This plate sits between the gears and the motor of a micro servo and sets where every axis stands. Datum: output axis, z = 0 at the housing's upper seam.

- Output bearing 2 x 6 x 2.5 mm, underside at z −2.3, outer ring's face Ø4.9 to Ø5.8 mm: 28 N radial, 40 N downward.
- Fixed gear pin, Ø1.2 mm, at x 6.0, foot at z −1.2: 17 N sideways. The lowest gear on it runs at z 0.9.
- Motor: face at z 0, boss Ø4 x 0.7 mm at x 11.7, shaft up.
- Potentiometer: seats at z −3.2, pegs Ø1.0 x 2.6 mm at x 3.2, y ±3.6.
- Cover above: inside x −5 to 15.8, 10.2 mm wide, with screw bosses of radius 1.1 mm at x −4.65 and 15.45, y ±4.75. At z 0.78 the bosses step out to radius 1.7 mm, and the steps clamp the plate.
- Metal body below: same opening, lugs of radius 1.7 mm; from x 6.6 two ribs narrow it to a gap of 6 mm, and the motor's can with its film starts at x 7.6.
- Axes true to the pin within 0.1 mm.
- 0 to 55 °C; 200,000 a year.

Four neighbours need positions true to one another, so one moulding holds them all. In the mould, the pins that form the bearing seat and the gear pin's hole stand in the same half, and their distance does not depend on how the halves close. Acetal is tough enough for the press fits.

The plate is 0.8 mm thick and 0.02 mm larger a side than the cover, which grips it. Its end at the gate is cut back to x −4.7, clear of the cover. A spigot 0.8 mm deep centres the metal body across its width with 0.05 mm of play a side, and ends at x 5.0, before the ribs.

The bearing seat is 0.06 mm tight, in a 7.8 mm boss. Its floor, open to 4.5 mm, carries only the outer ring: 40 N on that ring's 7.6 mm² face is 5.3 MPa. The pin's hole is 0.04 mm tight, with a raised pad round it for the lowest gear. The motor's boss has 0.02 mm of play.

The model, in CadQuery:

```python
"""Gear deck. Origin: on the output axis, at the upper seam."""

import math

import cadquery as cq

CASE_L = 22.8
CASE_W = 12.2
CABLE_END = -6.0
CASE_MID = CABLE_END + CASE_L / 2
TOP_SEAM = 16.5
DRAFT = 0.5
FIT = 0.05
LEAD_IN, LEAD_IN_L = 0.2, 0.3  # across and along
COVER_WALL = 1.0
NIP = 0.02  # the walls grip the deck's edge, and the steps in the four screw bosses clamp it on the middle case's lugs
THRUST_D = 2.2
BOSS_FOOT_R = 1.1
BOSS_BLEND = 0.3
CASE_WALL, LUG_R, LUG_BLEND = 1.0, 1.7, 1.6
CRADLE_X = 6.6
SCREW_INSET = 1.35
SCREWS = [(CASE_MID + sx * (CASE_L / 2 - SCREW_INSET), sy * (CASE_W / 2 - SCREW_INSET)) for sx in (-1, 1) for sy in (-1, 1)]
STAGES = [(0.3, 7, 31), (0.3, 8, 32), (0.3, 9, 31), (0.4, 7, 23)]
PIN_X = STAGES[3][0] * (STAGES[3][1] + STAGES[3][2]) / 2
MOTOR_X = PIN_X + STAGES[0][0] * (STAGES[0][1] + STAGES[0][2]) / 2
WHEEL_FACE, WHEEL_GAP, FIRST_WHEEL_Z = [0.6, 0.8, 1.6, 3.0], 0.25, 17.4  # first, second, third and output wheel
WHEEL_Z = [FIRST_WHEEL_Z + sum(WHEEL_FACE[:gear]) + gear * WHEEL_GAP for gear in range(4)]  # their undersides
PIN_D = 1.2
PIN_Z = 15.3
PIN_END_ROOM = 0.25
BREAK = 0.1  # on the plate's upper edge, and a side at the mouth of the pin's hole
MR62 = (2, 6, 2.5, 3.1, 4.9)
LOWER_BEARING_Z = 14.2
SEAT_GRIP = 0.06
COLLAR_Z = LOWER_BEARING_Z + MR62[2]
DECK_T, SPIGOT_H, DECK_FOOT, DECK_END = 0.8, 0.8, 13.3, -4.7
BEARING_BOSS_D, PIN_BOSS_D, WEB_W, PIN_GRIP, MOTOR_BOSS_PLAY = 7.8, 2.8, 2.4, 0.04, 0.02
MOTOR_BOSS_D = 4
PEG_D = 1.0
PEG_X = 3.2
PEG_Y = 3.6
PEG_GRIP = 0.08


def room(inset=0.0):
    """The inside of the middle case between its four screw lugs, or that outline moved inward."""
    return (
        cq.Sketch()
        .push([(CASE_MID, 0)])
        .rect(CASE_L - 2 * (CASE_WALL + inset), CASE_W - 2 * (CASE_WALL + inset))
        .reset()
        .push(SCREWS)
        .circle(LUG_R + inset, mode="s")
        .reset()
        .clean()
        .vertices()
        .fillet(LUG_BLEND - inset)
        .reset()
    )


def chamber(boss_r, wall, height):
    """The inside of the top cover between its four screw bosses, drafted from the seam up."""
    outline = (
        cq.Sketch()
        .push([(CASE_MID, 0)])
        .rect(CASE_L - 2 * wall, CASE_W - 2 * wall)
        .reset()
        .push(SCREWS)
        .circle(boss_r, mode="s")
        .reset()
        .clean()
        .vertices()
        .fillet(BOSS_BLEND)
        .reset()
    )
    return cq.Workplane("XY").placeSketch(outline).extrude(height, taper=DRAFT)


foot = DECK_FOOT - TOP_SEAM
deck = chamber(BOSS_FOOT_R - NIP, COVER_WALL - NIP, DECK_T).faces(">Z").edges().chamfer(BREAK)

# Spigot that enters the middle case and ends before the motor's ribs
spigot_outline = (
    room(FIT)
    .push([(CRADLE_X - LUG_BLEND + CASE_L / 2, 0)])
    .rect(CASE_L, CASE_W, mode="s")
    .reset()
)
spigot = (
    cq.Workplane("XY")
    .placeSketch(spigot_outline)
    .extrude(-SPIGOT_H)
    .faces("<Z")
    .edges()
    .chamfer(LEAD_IN)
)
deck = deck.union(spigot)

# Bosses for bearing and gear pin, and the webs that the potentiometer seats on
deck = deck.union(cq.Workplane("XY").circle(BEARING_BOSS_D / 2).extrude(foot, taper=DRAFT))
for side in (-1, 1):
    web = (
        cq.Workplane("XY")
        .center(PEG_X / 2, side * PEG_Y / 2)
        .slot2D(math.hypot(PEG_X, PEG_Y) + WEB_W, WEB_W, side * math.degrees(math.atan2(PEG_Y, PEG_X)))
        .extrude(foot, taper=DRAFT)
    )
    deck = deck.union(web)
deck = deck.union(
    cq.Workplane("XY")
    .center(PIN_X / 2, 0)
    .slot2D(PIN_X + PIN_BOSS_D, PIN_BOSS_D)
    .extrude(foot, taper=DRAFT)
)

# The gated end stands clear of the cover
deck = deck.cut(
    cq.Workplane("YZ", origin=(DECK_END, 0, 0)).rect(2 * CASE_W, 2 * CASE_W).extrude(-CASE_L)
)
deck = deck.union(
    cq.Workplane("XY", origin=(PIN_X, 0, 0)).circle(THRUST_D / 2).extrude(WHEEL_Z[0] - TOP_SEAM)
)

# Seat for the MR62 bearing, whose outer ring stands on its floor; the way down to it is clear
seat_r, seat_z, mouth = (MR62[1] - SEAT_GRIP) / 2, LOWER_BEARING_Z - TOP_SEAM, COLLAR_Z - TOP_SEAM
seat = (
    cq.Workplane("XZ")
    .polyline([
        (0, foot), (MR62[4] / 2 - LEAD_IN, foot), (MR62[4] / 2 - LEAD_IN, seat_z), (seat_r, seat_z),
        (seat_r, mouth), (seat_r + LEAD_IN, DECK_T), (0, DECK_T),
    ])
    .close()
    .revolve(360, (0, 0, 0), (0, 1, 0))
)
deck = deck.cut(seat)

pin_top = WHEEL_Z[0] - TOP_SEAM
deck = deck.cut(
    cq.Workplane("XY", origin=(PIN_X, 0, pin_top))
    .circle((PIN_D - PIN_GRIP) / 2)
    .extrude(-(WHEEL_Z[0] - PIN_Z + PIN_END_ROOM))
)
pin_mouth = cq.Solid.makeCone(
    (PIN_D - PIN_GRIP) / 2, PIN_D / 2 + BREAK, LEAD_IN_L, cq.Vector(PIN_X, 0, pin_top - LEAD_IN_L)
)
deck = deck.cut(cq.Workplane(obj=pin_mouth))

motor_hole = (
    cq.Workplane("XY", origin=(MOTOR_X, 0, 0))
    .circle((MOTOR_BOSS_D + MOTOR_BOSS_PLAY) / 2)
    .extrude(CASE_W, both=True)
)
motor_mouth = cq.Solid.makeCone(
    MOTOR_BOSS_D / 2 + LEAD_IN, MOTOR_BOSS_D / 2, LEAD_IN, cq.Vector(MOTOR_X, 0, 0)
)
deck = deck.cut(motor_hole).cut(cq.Workplane(obj=motor_mouth))

peg_holes = (
    cq.Workplane("XY")
    .pushPoints([(PEG_X, -PEG_Y), (PEG_X, PEG_Y)])
    .circle((PEG_D - PEG_GRIP) / 2)
    .extrude(CASE_W, both=True)
)
result = deck.cut(peg_holes)
```
